Fumes from an etching machine flow through its hollow lid into an exhaust box behind it. The box needs a front wall that lets this air in.

Positions are from the middle of the wall's lower edge.

- Fit inside the box's PVC roof: 268 mm wide, 75 mm high, upper corners cut off by 23 mm at 45°, bends of 5 mm inside radius.
- Face the lid's rear wall, 1 mm away. That has six 14 mm holes, 17 mm up, at 16, 48 and 80 mm to each side.
- The exhaust draws 1 m³/min. Part of it comes through slits in the box's floor instead.
- Let a 4.2 mm switch lead pass at the lower right, 131.5 mm out and 2.5 mm up.
- The lid is lifted straight up past this wall, so nothing may project forward.
- Make 60 a year, for ferric chloride fumes.

A flat plate is enough here, since nothing may stand out toward the lid. I rout it from 5 mm clear PVC, which withstands the fumes and can be cemented into the PVC roof. Its outline follows the inside of that roof, with the 5 mm radii of the bends, so the seam is closed along both sides and the top.

Six 14 mm holes lie exactly opposite those in the lid. With only 1 mm between the two walls, any offset would narrow the passage.

Together the holes open 6 × 154 = 924 mm². If all the air came this way it would reach 0.0167 / 0.000924 = 18 m/s, which is fast. The slits in the floor take a share, and how the air divides has to be tested.

The lower right corner is cut away to a radius of 7 mm. The lead's far side lies 5.6 mm from that corner, so it passes freely.

CAD program (FreeCAD, mm):

```python
"""Plenum front."""

import math
import FreeCAD as App
import Part
from FreeCAD import Vector

THIN = 5
CHAMBER_TOP = 720
CHAMBER_L = 278
PLENUM_TOP = 800
SHOULDER = 26
AIR_Z = 737
AIR_D = 14
AIR_PITCH = 32
AIR_HOLES = 6
LEAD_NOTCH = 14


def row(middle, pitch, count):
    return [middle + (k - (count - 1) / 2) * pitch for k in range(count)]


def air_holes(middle, height):
    """Diameter and place of each hole that lets fumes in from the hollow lid."""
    return [(AIR_D, u, height) for u in row(middle, AIR_PITCH, AIR_HOLES)]


def gable(inset, length):
    """Solid of this length, with the section of the exhaust plenum so far inside its skin."""
    half, top = CHAMBER_L / 2 - inset, PLENUM_TOP - CHAMBER_TOP - inset
    shoulder = SHOULDER - inset * (2 - math.sqrt(2))
    outline = Part.makePolygon([
        Vector(-half, 0, 0),
        Vector(half, 0, 0),
        Vector(half, top - shoulder, 0),
        Vector(half - shoulder, top, 0),
        Vector(-half + shoulder, top, 0),
        Vector(-half, top - shoulder, 0),
        Vector(-half, 0, 0),
    ])
    body = Part.Face(outline).extrude(Vector(0, 0, length))
    corners = [e for e in body.Edges if e.BoundBox.ZLength > length / 2 and e.CenterOfMass.y > 1]
    return body.makeFillet(2 * THIN - inset, corners)


end = gable(THIN, THIN)
holes = [Part.makeCylinder(d / 2, THIN, Vector(u, v, 0))
         for d, u, v in air_holes(0, AIR_Z - CHAMBER_TOP)]
# lead of the lid switch
holes.append(Part.makeCylinder(LEAD_NOTCH / 2, THIN, Vector(CHAMBER_L / 2 - THIN, 0, 0)))

result = end.cut(holes)
Part.show(result)
```
